A guide block grips its rail with a row of 4 mm balls under each side of the rail's head. Off the rail, each row needs something beneath it. Design the piece for one side; the other side uses the same piece turned round. Positions are (sideways from the centre, above the bed), in mm.

- Ball centres at (12, 14); upper edge of the block's groove at (11.8, 16.1).
- Keep the ball's way out under 3.9 without touching running balls.
- The rail's flank runs from (7.2, 9.2) to (11.5, 15.7). Dust comes from below, so close this gap as far as possible without rubbing.
- The block's leg has its underside at 10, from 13.4 outward, and is 59 long.
- Plastic end caps can be recessed up to 2.6 to hold the piece.
- Stay 6 above the bed.
- 200,000 a year.

Retaining balls and shielding the gap are both done by one lip that runs the full length, so a strip with a single bend will do. It is stamped from 0.91 mm DC01 in a progressive die.

The flat part lies 0.15 mm below the leg. From it a lip rises at 45 degrees between ball and rail. It passes the balls at 0.15 mm and leaves them a way out of 3.68 mm, too narrow for 4 mm. Its edge stops 0.25 mm from the rail's flank, which keeps out coarse dirt and adds no drag.

The bend's inside radius is 0.9 mm, about the thickness of the sheet. Tabs 5 mm wide extend the 58.6 mm strip to 63.6 mm and reach 2.3 mm into each cap. Both ends are alike, so the same piece turned through 180 degrees fits the other side. The lowest face is about 8.9 mm above the bed.

The part in OpenSCAD (millimetres):

```openscad
// Lower retainer.

$fn = 96;

BALL_D = 4;
LOWER_ROW = [12, 14];
BODY_BOTTOM = 10;
SHEET_T = 0.91;
BEND_R = 0.9;
BALL_GAP = 0.15;
BODY_GAP = 0.15;  // the caps alone place the strips
RETAINER_L = 58.6;
TABS_L = 63.6;
TAB_W = 5;
TAB_R = 0.5;
LOWER_BEND = 45;
LOWER_TAB_Y = 16.3;
LOWER_REACH = 0.5;

eps = 0.01;

function polar(length, angle) = length * [cos(angle), sin(angle)];

// Points of the side view are [y, z].
LOWER_TAB = [LOWER_TAB_Y, BODY_BOTTOM - BODY_GAP - SHEET_T / 2];
FLANGE_OFFSET = BALL_D / 2 + BALL_GAP + SHEET_T / 2;
LOWER_TIP = LOWER_ROW - polar(FLANGE_OFFSET, 90 - LOWER_BEND) - polar(LOWER_REACH, -LOWER_BEND);
LOWER_KNEE = LOWER_TIP + polar((LOWER_TIP[1] - LOWER_TAB[1]) / sin(LOWER_BEND), -LOWER_BEND);

middle_r = BEND_R + SHEET_T / 2;
bend_centre = LOWER_KNEE + [middle_r * tan(LOWER_BEND / 2), middle_r];
half_sheet = polar(SHEET_T / 2, 90 - LOWER_BEND);
tab_end = LOWER_TAB_Y + TAB_W / 2;
bend_steps = 24;

// Side view of the bent sheet, running just past the end of the tabs.
module sheet_profile() {
    polygon(concat(
        [LOWER_TIP - half_sheet],
        [for (i = [0 : bend_steps])
            bend_centre + polar(BEND_R + SHEET_T, 270 - LOWER_BEND * (1 - i / bend_steps))],
        [[tab_end + eps, LOWER_TAB[1] - SHEET_T / 2],
         [tab_end + eps, LOWER_TAB[1] + SHEET_T / 2]],
        [for (i = [0 : bend_steps])
            bend_centre + polar(BEND_R, 270 - LOWER_BEND * i / bend_steps)],
        [LOWER_TIP + half_sheet]
    ));
}

// Top view: the strip with a rounded tab at each end.
module outline() {
    translate([-RETAINER_L / 2, 0])
        square([RETAINER_L, LOWER_TAB_Y]);
    translate([0, LOWER_TAB_Y])
        offset(r = TAB_R)
            square([TABS_L - 2 * TAB_R, TAB_W - 2 * TAB_R], center = true);
}

intersection() {
    rotate([90, 0, 90])
        linear_extrude(height = TABS_L + 2, center = true)
            sheet_profile();
    linear_extrude(height = LOWER_TIP[1] + 2)
        outline();
}
```
